Please design the large gear of a toy drone's rotor drive. It meshes with a nylon pinion: 10 teeth, module 0.4, 20° pressure angle, profile shift +0.4, at 14.8 mm centres with 0.1 mm backlash. Heights run down from the face of the rotor's lower bearing, a bronze bush whose flange is 3.4 mm across. The pinion's full teeth span 0.2 to 3.3 mm down.

The steel shaft has a knurled seat 1.55 mm in diameter, and a 2.6 mm head whose upper face is 3.2 mm down when the rotor has its 0.3 mm end float. The housing leaves a radius of 13.6 mm, but only 13.3 mm at its ribs, and a depth of 4.8 mm; the motor's mount hangs 0.1 mm above the bearing face.

In flight the gear pushes up on the bearing with 0.36 N at 4,500 rpm, and passes 5.5 mN m. It runs dry. We use 400,000 a year.

The centres fix the tooth count: 2 × 14.8 / 0.4 − 10 = 64. The pinion's +0.4 shift needs −0.4 here to keep that distance, which makes the gear 26.1 mm across and leaves over 0.25 mm to the housing's ribs.

I choose acetal, since it runs dry against nylon and bronze, and mould it complete with its teeth. The tooth force is only 5.5 / 12.8 = 0.43 N, so a 1.8 mm face is ample. The rim is 0.74 mm thick under the teeth, on five spokes 1.2 by 1 mm.

The hub is 3.4 mm across, to match the bearing's flange, and 2.9 mm long from the shaft's head to the running face. Its 1.53 mm bore is pressed over the knurl. A wider boss, 4.8 mm, surrounds the lower end. It takes the mould's gate from below, outside the shaft's head, so no gate mark touches a running face.

The part in build123d (millimetres):

```python
"""Gear. z points up, and the bearing's face lies at z = -5."""

import math
from build123d import *

DRAFT = 1
MODULE = 0.4
GEAR_TEETH = 64
SHIFT = 0.4
BACKLASH = 0.1
GEAR_Z, GEAR_W, GEAR_RIM, HUB_D, HUB_LOW, GEAR_BOSS = -7.6, 1.8, 11.4, 3.4, -8.2, 4.8
SEAT_D = 1.55
BUSH_FLANGE = (3.4, 0.4)
END_FLOAT = 0.3
SPINDLE_LOW = -4.6


def steps(a, b, count):
    return [a + (b - a) * k / (count - 1) for k in range(count)]


def polar(r, angle):
    return r * math.cos(math.radians(angle)), r * math.sin(math.radians(angle))


def lean(height, angle):
    return abs(height) * math.tan(math.radians(angle))


def post(d, tip, root, draft=DRAFT, mode=Mode.ADD):
    """A round boss or hole along z: d across at its tip, wider by the draft toward its root."""
    ends = (d / 2, d / 2 + lean(root - tip, draft))[::1 if root > tip else -1]
    with Locations((0, 0, (tip + root) / 2)):
        if draft:
            Cone(*ends, abs(root - tip), mode=mode)
        else:
            Cylinder(d / 2, abs(root - tip), mode=mode)


def toothed(count, shift, addendum):
    """Involute spur teeth of 20 degrees pressure angle, the first one on +x."""
    pressure, pitch = math.radians(20), MODULE * count / 2
    base, root, tip = pitch * math.cos(pressure), pitch - (1.25 - shift) * MODULE, pitch + (addendum + shift) * MODULE
    involute = lambda r: math.tan(a := math.acos(base / max(r, base))) - a
    half = lambda r: math.degrees((math.pi / 2 + 2 * shift * math.tan(pressure) - BACKLASH / MODULE / 2) / count + involute(pitch) - involute(r))
    radii, edges = steps(max(root, base), tip, 3), []
    for a in steps(0, 360, count + 1)[:-1]:
        up, down = [polar(r, a - half(r)) for r in radii], [polar(r, a + half(r)) for r in radii[::-1]]
        feet = [polar(root, a - half(root)), polar(root, a + half(root)), polar(root, a + 360 / count - half(root))]
        edges += [Edge.make_three_point_arc(*up), Edge.make_line(up[-1], down[0]), Edge.make_three_point_arc(*down), Edge.make_line(*feet[1:])]
        if root < base:
            edges += [Edge.make_line(feet[0], up[0]), Edge.make_line(down[-1], feet[1])]
    return Face(Wire(edges))


GEAR_TOP = SPINDLE_LOW - BUSH_FLANGE[1] - END_FLOAT
GEAR_BORE = SEAT_D - 0.02

with BuildPart() as gear:
    with BuildSketch(Plane.XY.offset(GEAR_Z)):
        add(toothed(GEAR_TEETH, -SHIFT, 1))
        Circle(GEAR_RIM, mode=Mode.SUBTRACT)
    extrude(amount=GEAR_W)
    with BuildSketch(Plane.XY.offset(GEAR_Z + (GEAR_W - 1) / 2)):
        with PolarLocations(GEAR_RIM / 2 + 0.1, 5):
            Rectangle(GEAR_RIM + 0.2, 1.2)
    extrude(amount=1)
    post(HUB_D, HUB_LOW, GEAR_TOP, 0)
    post(GEAR_BOSS, HUB_LOW, GEAR_Z + (GEAR_W + 1) / 2, 0)  # takes the gate from below, away from the thrust face
    post(GEAR_BORE, HUB_LOW, GEAR_TOP, 0, Mode.SUBTRACT)
    post(GEAR_BORE, HUB_LOW + 0.3, HUB_LOW, 45, Mode.SUBTRACT)

result = gear.part
```
